Three gear shafts, motor bridge, circuit board and cover of a suction arm's joint hang from this plate, 600 a year, fixed to an end plate whose underside is the datum, with M3 threads on 34 mm radius every 60° except at 0° and a 25.95 mm hub reaching 8 mm down. With x along the link from the joint's axis, the link's underside lies 5.3 mm below datum and a gear turns from 9.5 mm down; three shafts in 5 mm bushes stand at (31.2, 0), (42.8, 13.8) and (50.4, −2.5) and press with up to 145 N. M3 screws come from below for the bridge at (33, −25), (25.5, 26) and (63, 27.5), the board at (75, ±16) and (103, 0), and the cover at (114, ±31); M8 panel sockets face up beside the link, there at most 32 mm wide, at (89, 26) and (103, ±26), and a sensor lead passes at 32 mm radius, 24°. On half of the plates, screw plugs M8 x 0.75 without nuts close (89, 26) and (103, −26) instead.

Gear centres matter most, so the hub hole and the three bush seats are bored in the same set-up as the studs and outline. The plate is milled from 6061-T6 and is 3 mm thick.

It must pass under the link, so its top lies 5.5 mm below the end plate, 0.2 mm clear of the link. Five 6.5 mm posts bridge that gap at the screws. A sixth, hollow post of 8.5 mm shields the sensor lead.

Three millimetres is little thread for an M3 screw. At each screw for bridge, board and cover stands a 5.95 mm stud, 3 mm high, which doubles the thread. The bridge and the cover can also locate on theirs.

The sockets get round pads raised 1.5 mm. Their holes are tapped M8 x 0.75 right through, 4.5 mm with the pad, which also holds the screw plugs. The outline is 72 mm wide and runs to 119 mm, just past the cover's outer screws; at the joint end it is a 33 mm radius with lobes at three posts.

The model, in build123d:

```python
"""Drive plate, as it hangs. Heights count from a plane 36 mm above the end plate's underside."""

from functools import cache
from math import cos, radians, sin
from build123d import *

RIM_R = 34                  # circle of the rim screws and the posts
PLAY = 0.05                 # comes off shafts and spigots
END_LOW = -36
END_HUB_D = 26
TRACK_R = 32
TAIL_ANGLE, TAIL_D, TAIL_POST_D = 24, 5.5, 8.5      # the sensor lead's hole also lets its plug through
PLATE_TOP, PLATE_LOW = -41.5, -44.5
MODULE_L = 119
MODULE_W = 72
MODULE_R = 33
MODULE_STEP = 4
LOBES, INNER_POSTS, POST_D = (120, 180, 240), (60, 300), 6.5
CORNERS = [(114, 31), (114, -31)]
SOCKETS, PAD_D, PAD_TOP = [(103, 26), (89, 26), (103, -26)], 11.5, PLATE_TOP + 1.5
FINE = 0.5
COARSE = 0.8
PINION_Z = 12
WHEEL_Z = 60
OUTPUT_Z = 66
STAGE_ANGLES = (0, 50, -65, -80)        # from each axis to the next, from the joint to the motor
BUSH_D = 5
LEGS = [(33, -25), (25.5, 26), (63, 27.5)]        # the bridge's screws, all clear of the gear wheel under it, so that it comes off with its motor
STUD_D, STUD_H = 6, 3       # bosses under the drive plate, for the bridge's legs, the board's standoffs and the cover
BOARD_X = 89
BOARD_HOLES = [(-14, -16), (-14, 16), (14, 0)]
CUT = Mode.SUBTRACT


def polar(r, angle):
    return r * cos(radians(angle)), r * sin(radians(angle))


def spun(profile):
    return Solid.revolve(Face(Wire.make_polygon([(r, 0, z) for r, z in profile])), 360, Axis.Z)


class Turned(BasePartObject):
    """A profile of (radius, height) revolved about z."""

    def __init__(self, profile, mode=Mode.ADD):
        super().__init__(spun(profile), mode=mode)


class Round(Turned):
    """A cylinder or ring between two heights."""

    def __init__(self, d, low, high, bore=0, mode=Mode.ADD):
        super().__init__([(bore / 2, low), (d / 2, low), (d / 2, high), (bore / 2, high)], mode)


def at_height(z, sketch):
    return Plane.XY.offset(z) * sketch


TAIL = polar(TRACK_R, TAIL_ANGLE)
STAGES = [(COARSE, OUTPUT_Z), (FINE, WHEEL_Z), (FINE, WHEEL_Z), (FINE, WHEEL_Z)]       # from the joint to the motor
AXES = [(0, 0)]
for (module, teeth), angle in zip(STAGES, STAGE_ANGLES):
    step = polar(module * (teeth + PINION_Z) / 2, angle)
    AXES.append((AXES[-1][0] + step[0], AXES[-1][1] + step[1]))
SHAFT_AXES = AXES[1:4]
STANDOFFS = [(BOARD_X + x, -y) for x, y in BOARD_HOLES]     # the boards hang face down


def module_outline(lobe_r):
    with BuildSketch() as outline:
        side = [(0, MODULE_R), (MODULE_STEP - 2, MODULE_R), (MODULE_STEP + 2, MODULE_W / 2), (MODULE_L, MODULE_W / 2)]
        Polygon(*[(x, -y) for x, y in side], *side[::-1], align=None)
        fillet([v for v in outline.vertices() if v.X > 1], 3.2)
        Circle(MODULE_R)
        with Locations([polar(RIM_R, a) for a in LOBES]):
            Circle(lobe_r)
        fillet([v for v in outline.vertices() if v.X < -1 and abs(v.X ** 2 + v.Y ** 2 - MODULE_R ** 2) < 0.1], 2.2)
    return outline.sketch


@cache
def make_drive_plate():
    with BuildPart() as plate:
        extrude(at_height(PLATE_LOW, module_outline(POST_D / 2)), PLATE_TOP - PLATE_LOW)
        with Locations([polar(RIM_R, a) for a in LOBES + INNER_POSTS]):
            Round(POST_D, PLATE_TOP, END_LOW)
            Round(3.4, PLATE_LOW, END_LOW, mode=CUT)
        with Locations(TAIL):       # a hollow post shields the sensor's lead
            Round(TAIL_POST_D, PLATE_TOP, END_LOW)
        with Locations(SOCKETS):
            Round(PAD_D, PLATE_TOP, PAD_TOP)
        with Locations(CORNERS):        # bosses for the cover screws; below, they locate the cover
            Round(STUD_D - PLAY, PLATE_LOW - STUD_H, PLATE_TOP + 1)
        with Locations(LEGS + STANDOFFS):
            Round(STUD_D - PLAY, PLATE_LOW - STUD_H, PLATE_LOW)
        for d, places in ((3, CORNERS + LEGS + STANDOFFS), (END_HUB_D, [(0, 0)]), (BUSH_D, SHAFT_AXES), (8, SOCKETS), (TAIL_D, [TAIL])):
            with Locations(places):
                Round(d, PLATE_LOW - STUD_H, END_LOW, mode=CUT)
    return plate.part


result = make_drive_plate()
```
